- This part carries the field and the conductor bars in the rotor of a two-pole, 7.5 kW induction motor. It passes 25 N m to the shaft at about 2,900 rpm, and briefly 50 N m, in either direction.
- Datum: its front face, which meets a shaft collar 44 mm across. Behind the collar the solid steel shaft measures 42.05 mm.
- Stator: 98 mm bore over the same 160 mm of length, with 24 slots 15 degrees apart. The air gap is 0.4 mm a side.
- Field: 0.0114 Wb a pole, with a peak of about 0.7 T in the gap. The torque must not pulse as bars pass the slot mouths.
- Conductors: 20 bars of about 100 mm² each, poured through the core as molten aluminium alloy. End rings cover both faces from radius 23 to 48.2 mm.
- Quantity: 20,000 a year.

The field and the poured bars shape this core. I stamp it from 0.5 mm electrical steel and interlock 320 sheets, because thin sheets hold down eddy currents.

The slots taper from 7.8 mm across at the head to 4 mm at the foot. That gives 101 mm² for each bar and leaves teeth of even width, about 5.9 mm. Each tooth gathers the field of 15.3 mm of circumference, so it sees 0.7 x 15.3 / 5.9 = 1.8 T.

Only 9 mm of core lies between slots and bore. That is enough because the steel shaft carries flux too: across 60 mm the mean is 0.0114 / (0.060 x 0.160) = 1.2 T.

A 0.8 mm bridge closes each slot at the outside, so the molten metal stays in. The stack twists 15 degrees, one stator slot, which spreads each bar's passage over a full slot pitch.

The 42 mm bore is 0.05 mm tight on the shaft. The outside, 97.2 mm, is ground with the shaft in place, to keep the gap even.

The model, in CadQuery:

```python
"""Rotor core. x runs back along the shaft's axis; the front face, the brief's datum, lies at x = 73."""

from math import sqrt
import cadquery as cq

CORE_X0 = 73
CORE_L = 160
BORE_R = 49
AIR_GAP = 0.4
BARS, SKEW, BAR = 20, 15, ((43.9, 3.9), (32, 2))  # centre and radius of a bar's head and foot
SEAT_R = 21


def across(x):
    return cq.Workplane("YZ", origin=(x, 0, 0))


def cage_bars():
    (head, big), (foot, small) = BAR
    lean = (big - small) / (head - foot)
    a, b = (big * sqrt(1 - lean**2), head - big * lean), (small * sqrt(1 - lean**2), foot - small * lean)
    bar = (
        across(CORE_X0)
        .moveTo(*a)
        .threePointArc((0, head + big), (-a[0], a[1]))
        .lineTo(-b[0], b[1])
        .threePointArc((0, foot - small), b)
        .close()
        .twistExtrude(CORE_L, SKEW)
    )
    return [bar.rotate((0, 0, 0), (1, 0, 0), k * 360 / BARS).val() for k in range(BARS)]


stock = 0

core = (
    across(CORE_X0)
    .circle(BORE_R - AIR_GAP + stock)
    .circle(SEAT_R - stock)
    .extrude(CORE_L)
    .cut(cq.Compound.makeCompound(cage_bars()))
)

result = core
```
